- Upright plate of a welded cross-slide that carries a hanging robot arm along a boom.
- Datum: the slide's centreline and bottom edge, in mm.
- Side plates stand 410 apart. The slide is 555 high.
- Four guide blocks at (±140; 110, 430), each with a face 78 long and 70 high and M8 threads on 50 by 50.
- Pinion drive at (−60, 295): pinion and oiling roller pass through, within an 84 radius. Its plate is screwed on with M12 at ±102 and ±70 from there.
- Five 4 mm grease lines pass near (130, 310).
- Load: 4.3 kN weight, 2.1 kN m tilting the top away from the boom, and up to 16 kN drive force sideways.
- Blocks must sit in one plane.
- 60 a year.

Four blocks in one plane cannot be had from a welded plate as it comes. So 25 mm S355 is laser-cut to 410 by 555 mm, welded into the slide and stress-relieved, and then four seats are milled 3 mm deep in one setting.

The seats are 104 by 80 mm. The lower two leave 5 mm above and below their blocks. The upper two end level with the tops of their blocks, so the plate rests on them by a shoulder. The 4.3 kN of weight then bears on steel at about 9 MPa, and the screws need not hold it by friction. Tilting puts 2.1 / 0.32 = 6.6 kN on the upper pair, under 1 kN for each M8 screw.

A 170 mm opening just passes the pinion and its roller. Four M12 threads hold the drive, a 30 mm hole takes the grease lines, and four 6.6 mm holes take the mill's clamping screws.

The part in FreeCAD (millimetres):

```python
"""Slide back."""

import FreeCAD as App
import Part
from FreeCAD import Vector

CENTRE = [(0, 0)]


def grid(xs, ys):
    return [(x, y) for x in xs for y in ys]


def pair(middle, span):
    return middle - span / 2, middle + span / 2


def shifted(points, origins):
    return [(x + u, y + v) for u, v in origins for x, y in points]


def size(span):
    return span[1] - span[0]


CLEAR = {6: 6.6, 8: 9}
GUIDE_35 = {"block_w": 70, "bolts": 50}  # ISO 12090 size 35
SEAT_DEPTH, SEAT_ROOM = 3, 5
DRIVE_SLOTS = grid(pair(0, 204), pair(0, 140))
DRIVE_OPENING = 170
Y_RAILS = (3200, 3520)
SLIDE_W = 440
SLIDE_T = 25
CHEEK_T = 15
SLIDE_Z = (3090, 3645)
SLIDE_IN = SLIDE_W - 2 * CHEEK_T
Y_BLOCKS = grid(pair(0, 280), Y_RAILS)
SLIDE_FIXTURE = grid(pair(0, 360), (200, 350))  # the mill's clamping screws
Y_DRIVE = (-60, 3385)
GREASE_PORT = (130, 3400)


def rod(d, z0, z1, points=CENTRE):
    return [Part.makeCylinder(d / 2, z1 - z0, Vector(x, y, z0)) for x, y in points]


def slab(xs, ys, zs, r=0):
    """A block between two values on each axis, its upright edges rounded by r."""
    block = Part.makeBox(size(xs), size(ys), size(zs), Vector(xs[0], ys[0], zs[0]))
    if r:
        upright = [e for e in block.Edges if e.BoundBox.ZLength > size(zs) / 2]
        block = block.makeFillet(r, upright)
    return block


def plate(outline, t, *holes):
    """A flat piece on z = 0: a rectangle (xs, ys), with (diameter, points) holes."""
    rods = []
    for d, points in holes:
        rods += rod(d, 0, t, points)
    return slab(*outline, (0, t)).cut(rods)


def block_holes(g):
    return grid(pair(0, g["bolts"]), pair(0, g["bolts"]))


def slide_back():
    """Each block has a milled seat; the slide rests on the upper two by their seats' shoulders."""
    down, wide, middle = [(0, -SLIDE_Z[0])], GUIDE_35["block_w"] + 2 * SEAT_ROOM, sum(Y_RAILS) / 2
    blocks, drive = shifted(block_holes(GUIDE_35), shifted(Y_BLOCKS, down)), shifted([Y_DRIVE], down)
    holes = (
        (CLEAR[8], blocks),
        (DRIVE_OPENING, drive),
        (12, shifted(DRIVE_SLOTS, drive)),
        (30, shifted([GREASE_PORT], down)),
        (CLEAR[6], SLIDE_FIXTURE),
    )
    centres = shifted([(y, z - SEAT_ROOM * (z > middle)) for y, z in Y_BLOCKS], down)
    seats = [slab(pair(x, 104), pair(y, wide), (SLIDE_T - SEAT_DEPTH, SLIDE_T), 10) for x, y in centres]
    return plate((pair(0, SLIDE_IN), (0, size(SLIDE_Z))), SLIDE_T, *holes).cut(seats)


result = slide_back()
Part.show(result)
```
